- Seals the cap on a round robot joint against splash and dust (IP54).
- Datum: the housing's flat rim, from Ø80 inside to Ø90 outside.
- The plastic cap's rim lies above it, from about Ø72 to Ø86. When closed, the gap is 1.0 mm.
- A retaining ring's skirt stands on the same housing rim; its inside is Ø87.3.
- Four M2 screws pass on a Ø84 circle.
- These screws are tightened to only 0.05 N m, so the seal must close under a light force.
- The cap comes off for service.
- 900 a year.

A light closing force rules out solid rubber, so this is closed-cell foam. At 1.5 mm free thickness it is squeezed by a third in the 1.0 mm gap.

The Ø76 bore overhangs the housing's mouth by 2 mm, so a ring laid slightly off centre still covers the rim. The outside is Ø86.6, which leaves 0.35 mm to the skirt and keeps foam from being trapped under it.

At the screws the gasket has slots 2.6 mm wide, open to the outside, so the sealing line runs inside the screws and their holes need no seal. The price is a narrow land: only 0.7 mm of foam lies on the rim beside each screw, against 3.3 mm elsewhere. That is the place to watch in the splash test.

It is cut from sheet by laser, so it needs no die.

The model, in build123d:

```python
"""Large cap gasket. Drawn at its free thickness. It seals inside the screws."""

from dataclasses import dataclass
from build123d import *

SHOULDER_OFFSET = 115  # axis 1 to the middle of the upper arm
SEAM = 1  # gap at each turning seam
PITCH = {2: 0.4, 2.5: 0.45, 3: 0.5, 4: 0.7, 5: 0.8, 6: 1, 8: 1.25, 12: 1, **dict.fromkeys((9, 13, 14, 18, 33, 38), 0.5)}  # from M9, the fine threads of sockets, buttons and lock rings
CLEAR = {2: 2.4, 2.5: 2.9, 3: 3.4, 4: 4.5, 5: 5.5, 6: 6.6, 8: 9}
NOSE_RECESS = 2.5
SKIRT = 3
PLATE = 5  # under the windings
BALL_WIDTH = 4
LOCK_RING = 2
LOCK_NOSE = 0.7
CAM_SETBACK, CAM_NIP = 0.3, 0.2  # the wave generator lies under the circular spline's face, and seats on the inner ring before the shaft's end
CASING_WALL = 3
CASING_BACK = 4.5
BRAKE_HEIGHT = 11
POST_HEIGHT = 5
BOARD_T = 1.6
DISC_T = 0.8
READER_T = 2
READER_GAP = 0.8
CAP_HEIGHT = 6
RING_SKIRT = 1.4
GASKET_FREE = 1.5


@dataclass(frozen=True)
class Joint:
    """The sizes of one joint module. Screw circles are (count, thread, circle)."""
    name: str
    d: float  # housing
    length: float  # seam to the top of the cap
    axis_z: float  # seam to the branch's axis
    branch: float  # axis to the branch's face
    blend: float
    roller: tuple  # crossed roller bearing: bore, outside
    shim_bore: float  # DIN 988
    hub_top: float
    hub_screws: tuple
    hub_screw_seat: float
    hub_screw_length: float
    hub_pin: tuple  # two dowels: diameter, length
    gear: int  # strain wave frame size
    spline_d: float
    spline_width: float
    spline_screws: tuple
    cup_d: float
    cup_depth: float
    gear_room: float  # from the cup's rim and the wave generator to the bearing plate
    boss: tuple  # flexspline boss: bore, outside, thickness
    boss_screws: tuple
    boss_screw_length: float
    tube: tuple  # cable tube: bore, outside, flange thickness
    shaft_seal_d: float
    cam_circle: float
    front: tuple  # rotor bearings: bore, outside
    rear: tuple
    stator: tuple  # bore, outside
    stack: float
    winding: float  # height of an end winding
    rotor_bore: float
    brake_d: float
    motor_torque: float
    brake_torque: float  # about twice what weight and payload ask at full reach; a stop by the brake alone stays under the gear's momentary peak
    gear_torque: tuple  # at 2000 rpm, highest mean, repeated peak
    rated: float  # at the joint: within the gear's highest mean, and what the motor gives through it at 70 %

    top = property(lambda j: j.length - CAP_HEIGHT)
    pilot_d = property(lambda j: j.d - 11)
    mouth_d = property(lambda j: j.d - 10)
    sleeve_d = property(lambda j: j.roller[0] + 8)
    seal_d = property(lambda j: j.sleeve_d + 10)
    end_wall = property(lambda j: j.branch - j.d / 2 + 3.5)
    way_d = property(lambda j: j.roller[0] * 0.8 - 8)
    pin_slot = property(lambda j: (j.hub_pin[0], NOSE_RECESS + j.hub_pin[1] / 2))  # width, with no play, and depth
    hub_bore = property(lambda j: round((j.boss[0] + j.tube[0]) / 2, 1))
    spline_z = property(lambda j: j.hub_top + j.cup_depth)
    plate_z = property(lambda j: j.spline_z + j.spline_width)
    cup_room = property(lambda j: round(j.cup_d + 3))
    relief_z = property(lambda j: j.cam_top + j.gear_room)
    front_z = property(lambda j: j.relief_z + LOCK_RING + LOCK_NOSE)
    boss_top = property(lambda j: j.front_z + BALL_WIDTH + 1)
    plate_top = property(lambda j: j.boss_top + SKIRT)
    lock_d = property(lambda j: j.front[1] + 1)
    lock_core = property(lambda j: j.lock_d - 1.08 * PITCH[j.lock_d])
    winding_room = property(lambda j: (j.front[1] + 3, j.casing_d + 2.5))
    cam_top = property(lambda j: j.plate_z - CAM_SETBACK)
    shaft_z = property(lambda j: j.front_z + CAM_NIP)
    shaft_bore = property(lambda j: j.tube[1] + 1)
    stack_z = property(lambda j: j.plate_z + PLATE + 1 + j.winding)
    back_z = property(lambda j: j.stack_z + j.stack + j.winding + 1)
    casing_d = property(lambda j: j.stator[1] + 2 * CASING_WALL)
    brake_z = property(lambda j: j.back_z + CASING_BACK)
    brake_radius = property(lambda j: j.brake_d / 2 - 3.5)  # of its screws
    brake_top = property(lambda j: j.brake_z + BRAKE_HEIGHT)
    board_z = property(lambda j: j.brake_top + POST_HEIGHT)
    board_top = property(lambda j: j.board_z + BOARD_T)
    motor_disc_z = property(lambda j: j.board_z - READER_T - READER_GAP)
    shaft_end = property(lambda j: j.motor_disc_z + LOCK_RING)
    tube_end = property(lambda j: j.board_top + READER_T + READER_GAP + DISC_T)
    lead_z = property(lambda j: j.back_z - 3.5)
    shaft_thread = property(lambda j: j.rear[0] - 2)
    tube_thread = property(lambda j: j.tube[1] - 1)


LARGE = Joint("Large", d=90, length=117, axis_z=60, branch=SHOULDER_OFFSET - 60 - SEAM, blend=8.5, roller=(40, 65), shim_bore=52,
              hub_top=21.2, hub_screws=(8, 4, 33), hub_screw_seat=17, hub_screw_length=30, hub_pin=(4, 12),
              gear=20, spline_d=70, spline_width=7.5, spline_screws=(16, 3, 62), cup_d=50.4, cup_depth=21.3, gear_room=1.6,
              boss=(16, 32, 4), boss_screws=(8, 5, 24), boss_screw_length=12, tube=(12, 15, 2.5), shaft_seal_d=21, cam_circle=25.6,
              front=(30, 37), rear=(20, 27), stator=(43, 60), stack=18, winding=4.5, rotor_bore=32, brake_d=62,
              motor_torque=0.9, brake_torque=1.1, gear_torque=(52, 64, 107), rated=63)


def circle_of(count, circle, z, start=0.0):
    """Places on a bolt circle, z up."""
    return [Rot(0, 0, start + 360 * i / count) * Pos(circle / 2, 0, z) for i in range(count)]


def cap_circle(j, z):
    return circle_of(4, j.d - 6, z, 45)


def screw_notches(j, mode=Mode.ADD):
    with Locations(*[p * Pos(2, 0, 0) for p in cap_circle(j, 0)]):
        SlotCenterToCenter(4, CLEAR[2] + 0.2, mode=mode)


j = LARGE

with BuildPart() as gasket:
    with BuildSketch():
        Circle(j.d / 2 - RING_SKIRT - 0.3)
        Circle(j.mouth_d / 2 - 2, mode=Mode.SUBTRACT)
        screw_notches(j, Mode.SUBTRACT)
    extrude(amount=GASKET_FREE)

result = gasket.part
```
